A stepper motor hangs below the deck of a laboratory pump and drives a screw above it by belt. This piece carries the motor and lets the belt be tensioned. Datum: underside of two mounting rails (z 0), drive centreline (y 0), motor face (x 0, shaft pointing left).
- Two M4 screws go up through the rails at x −11.5, y ±36, with 9 mm washers.
- The rails are angles. Their outer legs hang down to z −17, with their inner faces at y ±52.
- Motor: NEMA 17, four M3 screws on a 31 mm square, 22 mm pilot, axis at y 16.6, z −29.
- The 6 mm belt runs at x −18.5 up to a pulley at y 0, z 16.7, with 48.6 mm between centres. The belt must pass freely.
- The centre distance must adjust by at least ±1 mm, from below, with a hex key.
- Load: the motor's 3 N weight and a belt pull of up to 66 N at stall.
- Quantity: 1,000 a year.

The motor face is vertical and the rails are horizontal, so the piece is an angle with one bend. I cut it from 2 mm DC01, bend it at an inside radius of 2 mm and zinc plate it. It is 94 mm wide, and its upright leg is 52 mm tall.

The top leg reaches 18.5 mm to the left, as far as the middle of the belt, so a full-width leg would foul it. A gap 52 mm wide, cut 7 mm down into the upright, leaves two ears of 21 mm. The belt rises between them.

Each ear has a slot for its M4 screw, with 8 mm between end centres, running front to rear. The belt leans 20° from vertical, so 4 mm of sliding either way changes the centre distance by about 4 × sin 20° = 1.4 mm. That covers the adjustment, and the motor stays square to the belt. A 22.5 mm hole clears the pilot, and 3.4 mm holes take the motor screws.

CAD program (FreeCAD, mm):

```python
"""Motor bracket.

The origin is on the drive centreline at the motor face, level with the motor's axis,
so the rails' underside is at z = 28.97. x points to the front (the brief's -y)
and y to the right (the brief's x).
"""

from math import cos, radians, sin, sqrt

import FreeCAD as App
import Part
from FreeCAD import Vector

SHEET, PLATE = 1.2, 2  # the two steel gauges; each is bent at an inside radius of one thickness
DECK = 88
CEILING = DECK - SHEET
DRIVE_L, END_L = 275, 33
END_X = END_L - DRIVE_L / 2
SCREW_Z = 12.5
RAIL_T = 3
RAIL_Y = 36
END_SCREWS = [(-13, y) for y in (-RAIL_Y, RAIL_Y)]  # this pair holds the motor bracket too
DECK_SCREWS = [(END_X + x, y) for x, y in END_SCREWS]
CENTRES = 48.6
BELT_LEAN = 20
MOTOR_X = -106
MOTOR_Y, MOTOR_Z = CENTRES * sin(radians(BELT_LEAN)), DECK + SCREW_Z - CENTRES * cos(radians(BELT_LEAN))
MOTOR_HOLES = [(a, b) for a in (-15.5, 15.5) for b in (-15.5, 15.5)]  # NEMA 17
BRACKET_W, BRACKET_NOTCH, NOTCH_DEPTH, TENSION = 94, 52, 7, 8  # the bracket slides rearward to tension the belt
BRACKET_SCREWS, BRACKET_TOP = [(y, x - MOTOR_X) for x, y in DECK_SCREWS], CEILING - RAIL_T - MOTOR_Z
BRACKET_SKIN = [(-18.5, BRACKET_TOP), (0, BRACKET_TOP), (0, -23)]
CLEAR = {2.5: 2.9, 3: 3.4, 4: 4.5, 6: 6.6}


def line(a, b):
    return Part.LineSegment(a, b).toShape()


def arc(a, b, c):
    return Part.Arc(a, b, c).toShape()


def folded(skin, radius, thickness):
    """Section of a bent sheet; the metal lies to the right of its skin."""
    (back, top), (front, _), (_, bottom) = skin
    y, z = front - radius, top - radius  # centre of the bend
    inside = radius - thickness
    a, b = Vector(0, back, top), Vector(0, y, top)
    c, d = Vector(0, front, z), Vector(0, front, bottom)
    e, f = Vector(0, front - thickness, bottom), Vector(0, front - thickness, z)
    g, h = Vector(0, y, top - thickness), Vector(0, back, top - thickness)
    outer_mid = Vector(0, y + radius * sqrt(0.5), z + radius * sqrt(0.5))
    inner_mid = Vector(0, y + inside * sqrt(0.5), z + inside * sqrt(0.5))
    return Part.Face(Part.Wire([
        line(a, b), arc(b, outer_mid, c), line(c, d), line(d, e),
        line(e, f), arc(f, inner_mid, g), line(g, h), line(h, a),
    ]))


def motor_holes():
    def hole(x, z, diameter):
        return Part.makeCylinder(diameter / 2, END_L, Vector(x, PLATE, z), Vector(0, -1, 0))

    holes = [hole(-MOTOR_Y, 0, 22.5)]  # NEMA 17 pilot
    holes += [hole(a - MOTOR_Y, b, CLEAR[3]) for a, b in MOTOR_HOLES]
    return holes


def slot(x, y, length, width):
    """Slot along x through the top flange; length is between the end centres."""
    l, r, z = length / 2, width / 2, BRACKET_TOP
    a, b = Vector(x - l, y - r, z), Vector(x + l, y - r, z)
    c, d = Vector(x + l, y + r, z), Vector(x - l, y + r, z)
    outline = Part.Wire([
        line(a, b), arc(b, Vector(x + l + r, y, z), c),
        line(c, d), arc(d, Vector(x - l - r, y, z), a),
    ])
    return Part.Face(outline).extrude(Vector(0, 0, -PLATE))


section = folded(BRACKET_SKIN, 2 * PLATE, PLATE)
bracket = section.translated(Vector(-BRACKET_W / 2, 0, 0)).extrude(Vector(BRACKET_W, 0, 0))

notch = Part.makeBox(BRACKET_NOTCH, END_L, 2 * NOTCH_DEPTH,
                     Vector(-BRACKET_NOTCH / 2, PLATE - END_L, BRACKET_TOP - NOTCH_DEPTH))
notch = notch.makeFillet(PLATE, [e for e in notch.Edges if abs(e.Length - END_L) < 1e-6])

slots = [slot(x, y, TENSION, CLEAR[4]) for x, y in BRACKET_SCREWS]

for tool in motor_holes() + [notch] + slots:
    bracket = bracket.cut(tool)

result = bracket.removeSplitter()
Part.show(result)
```
